A hollow sweeping roller turns on two fixed stub axles, one at each end. Design one part that serves both ends, 4,000 a year. Datum: the roller's end plane on its axis, outward positive.

- A 6804 bearing, 20 x 32 x 7 mm, sits in the roller flush with its end. The roller is 34 mm across. A collar round it turns with it and reaches 2.4 mm past its end, 37.2 mm across inside.
- The housing's end wall runs from about 3.5 to 6 mm. Its notch, open below, is 19.8 mm wide at the axis, narrows upward with sides at 3.5° and ends 11.1 mm above it. A plate supports the axle from below, 11 mm under the axis.
- At one end the axle also holds a 28 mm motor inside the roller. The motor's tail face is at -8.5 mm, with two M2.5 threads 10 mm apart and a central 4.5 mm lead. It gives 0.4 N m at most and needs cooling air from outside.

Hair and dust try to reach the bearing.

Torque is the main load: 0.4 N m over screws 10 mm apart puts 40 N on each, and the wedge must pass it to the housing. Glass-filled nylon is stiff enough, and injection moulding forms wedge, flange and axle in one piece. Moulding alone won't hold a bearing fit, so the seat is turned afterwards to 20.02 mm, a light press.

The bearing stops on a shoulder 22.8 mm across, which touches only its inner ring. A 36 mm flange then covers the roller's end at 0.8 mm distance, with 0.6 mm to the collar round it, and keeps most hair out. Beyond it the wedge, 22 mm high with 3.5 degree sides, fills the notch and can't turn.

The axle is hollow from outside down to a 2.5 mm floor, which evens out the walls and lets a driver reach the motor's screws. The floor has a 4.8 mm hole for the lead. Two windows, with grooves past the motor's tail, let the cooling air in.

The part in CadQuery (millimetres):

```python
"""Brush mount. z = 0 is the face that takes the motor, 8.5 inward of the roller's end; z runs outward and y up."""

import math
import cadquery as cq

WALL = 2.5
ROOT_R = 0.6
SHUT_OFF = 3.5  # the lean of the wedge's sides, the same as the notch's
CORE_D = 34
BRUSH_BEARING = (20, 32, 7)  # 6804
MOUNT_SEAT_D, MOUNT_LEAD_IN = BRUSH_BEARING[0] + 0.02, (0.4, 1.5)
BRUSH_MOTOR_HOLES = 10
BRUSH_LEAD_D = 4.5
MOUNT_SEAT, MOUNT_FLATS, MOUNT_SPIGOT_D = 8.5, 19.6, 22


def tan(degrees):
    return math.tan(math.radians(degrees))


def mount_spigot():
    """A wedge, narrow end up, that fits the housing's notch with 0.1 to spare at each side."""
    half, high = MOUNT_FLATS / 2, MOUNT_SPIGOT_D / 2
    wide, narrow = half + high * tan(SHUT_OFF), half - high * tan(SHUT_OFF)
    corners = [(-wide, -high), (wide, -high), (narrow, high), (-narrow, high), (-wide, -high)]
    profile = cq.Sketch().polygon(corners).vertices().fillet(7)
    return cq.Workplane("XY", origin=(0, 0, MOUNT_SEAT + 2.8)).placeSketch(profile).extrude(4.7, taper=0.55)


def mount_vents():
    """Two windows in the mount's floor, and grooves that lead from them past the motor's tail."""
    inner, outer = 4, MOUNT_SEAT_D / 2 + 2
    middle = (inner + outer) / 2
    windows = (
        cq.Workplane("XY", origin=(0, 0, -1))
        .pushPoints([(middle, 0), (-middle, 0)])
        .rect(outer - inner, 6)
        .extrude(MOUNT_LEAD_IN[1] - 0.1 + 1, taper=2)
    )
    grooves = (
        cq.Workplane("XY")
        .pushPoints([(5.5, 0), (-5.5, 0)])
        .rect(2.8, 5.6)
        .extrude(WALL + 0.2, taper=2)
    )
    return windows.union(grooves)


seat, hollow = MOUNT_SEAT_D / 2, BRUSH_MOTOR_HOLES / 2 + 2.6
rim = CORE_D / 2 + 1

mount = (
    cq.Workplane("XZ")
    .polyline([
        (0, 0),
        (seat - MOUNT_LEAD_IN[0], 0),
        (seat, MOUNT_LEAD_IN[1]),
        (seat, MOUNT_SEAT),
        (11.4, MOUNT_SEAT),
        (11.8, MOUNT_SEAT + 0.8),
        (rim, MOUNT_SEAT + 0.8),
        (rim, MOUNT_SEAT + 2.8),
        (0, MOUNT_SEAT + 2.8),
    ])
    .close()
    .revolve(360, (0, 0, 0), (0, 1, 0))
    .edges(cq.selectors.BoxSelector((-12.5, -12.5, MOUNT_SEAT + 0.7), (12.5, 12.5, MOUNT_SEAT + 0.9), boundingbox=True))
    .fillet(ROOT_R)
)

# the wedge, with a fillet at its root
mount = (
    mount.union(mount_spigot())
    .edges(cq.selectors.BoxSelector((-12.5, -12.5, MOUNT_SEAT + 2.7), (12.5, 12.5, MOUNT_SEAT + 2.9), boundingbox=True))
    .fillet(ROOT_R)
)

# the motor's hollow, open at the outer end
depth = MOUNT_SEAT + 8 - WALL
mount = mount.cut(
    cq.Workplane(obj=cq.Solid.makeCone(hollow, hollow + depth * tan(0.7), depth, cq.Vector(0, 0, WALL), cq.Vector(0, 0, 1)))
)

# the lead's hole, the vents and the motor's screw holes
mount = mount.cut(cq.Workplane("XY").circle((BRUSH_LEAD_D + 0.3) / 2).extrude(WALL))
mount = mount.cut(mount_vents())
mount = mount.cut(
    cq.Workplane("XY")
    .pushPoints([(0, side * BRUSH_MOTOR_HOLES / 2) for side in (1, -1)])
    .circle(2.8 / 2)
    .extrude(WALL)
)

result = mount
```
